The plate carries a small robot's gripper: a servo stands on it, and two fingers swing under it on bushes. Measured from the midpoint between the finger pivots, x to the rear, the pivots are at (0, ±13) mm with 4.45 mm spigots 3 mm long, three M3 support posts at (46.5, ±12) and (29.5, 8), and the servo's shaft at (19.3, -5.2), 20.8 mm from one pivot because a pinion meshes there. Under the servo's shoulder a round hump of 11.6 mm and a 5.6 mm wide one, whose end is centred 6.2 mm toward +y, project 4 mm; its ears take M2 × 10 screws at (19.3, 14.0) and (19.3, -13.8), with 6.4 mm of spacer and ear under the heads. Stall torque is 130 N mm, each pivot sees up to 30 N, and 200 are made a year.

What matters most is the 20.8 mm between shaft and pivot, because the gears depend on it. The outline and a keyhole for the humps are cut by laser in 5 mm acrylic. The pivot and screw holes are then drilled in a jig located in that keyhole, and the pivots are reamed to 4.5 mm.

The 5 mm thickness swallows the 4 mm hump, so nothing of the servo's case reaches the fingers' space. It also gives the M2 ear screws 10 - 6.4 = 3.6 mm of thread, so the servo needs no nuts. The keyhole has 0.4 mm of play on the hump diameters.

The plate is 52 mm wide around the pivots and narrows to 32 mm at the tail, where the outer posts keep 2.4 mm of edge. It is 64.5 mm long. All outline corners have a 1 mm radius. A further 3.2 mm hole lies between the rear posts.

The model, in CadQuery:

```python
"""Top plate. The origin lies 47.5 mm behind the midpoint between the pivots, on the underside; the servo stands on the top face."""

import math
import cadquery as cq

SIDES = (-1, 1)  # left, right


def polar(radius, degrees):
    return (radius * math.cos(math.radians(degrees)), radius * math.sin(math.radians(degrees)))


def both_sides(*points):
    return [(x, side * y) for x, y in points for side in SIDES]


def row(count, pitch):
    return [(k - (count - 1) / 2) * pitch for k in range(count)]


M3_CLEAR = 3.2
GRIPPER_POST = (-1, 12)
THIRD_POST_AT = (-18, 8)  # behind the servo: it takes the gripper's pitching moment
ACRYLIC, PIVOT_X = 5, -47.5
MODULE = 2
FINGER_TEETH = 13
PINION_DISTANCE, PINION_BEARING = 20.8, 22  # from the left pivot; the contact ratio is 1.16, and 1.06 with all plays taken up
PIVOT_Y = MODULE * FINGER_TEETH / 2
SPIGOT_HOLE = 4.5
PLATE_EDGE = [(-58.5, 2.5), (-61, 6), (-61, 18), (-53, 26), (-44, 26), (-36, 21), (-23, 21)]
PLATE_TAIL = [(-23, 16), (3.5, 16)]
PLATE_CORNER_R = 1
SERVO_OFFSET = 5.3
EAR_SPAN = 27.8
HUMP_D = 11.6
SMALL_HUMP_D = 5.6
SMALL_HUMP_Y = 6.2
HUMP_PLAY = 0.4
GRIPPER_POSTS = [*both_sides(GRIPPER_POST), THIRD_POST_AT]
TAIL_HOLE_AT = (GRIPPER_POST[0], 0)
PIVOTS = both_sides((PIVOT_X, PIVOT_Y))
SERVO_X, SERVO_Y = (a + b for a, b in zip(PIVOTS[0], polar(PINION_DISTANCE, PINION_BEARING)))
SERVO_SCREWS = [(SERVO_X, SERVO_Y + SERVO_OFFSET + y) for y in row(2, EAR_SPAN)]


def plate_blank(half):
    return (
        cq.Workplane("XY")
        .polyline([(x, -y) for x, y in half] + half[::-1])
        .close()
        .extrude(ACRYLIC)
        .edges("|Z")
        .fillet(PLATE_CORNER_R)
    )


plate = (
    plate_blank(PLATE_EDGE + PLATE_TAIL)
    .faces(">Z")
    .workplane(origin=(0, 0, 0))
    # keyhole for the servo's gear hump
    .moveTo(SERVO_X, SERVO_Y)
    .circle((HUMP_D + HUMP_PLAY) / 2)
    .cutBlind(-ACRYLIC)
    .moveTo(SERVO_X, SERVO_Y + SMALL_HUMP_Y / 2)
    .slot2D(SMALL_HUMP_Y + SMALL_HUMP_D + HUMP_PLAY, SMALL_HUMP_D + HUMP_PLAY, 90)
    .cutBlind(-ACRYLIC)
    .pushPoints([*GRIPPER_POSTS, TAIL_HOLE_AT])
    .hole(M3_CLEAR)
    .pushPoints(PIVOTS)
    .hole(SPIGOT_HOLE)
    .pushPoints(SERVO_SCREWS)  # M2
    .hole(2)
)

result = plate
```
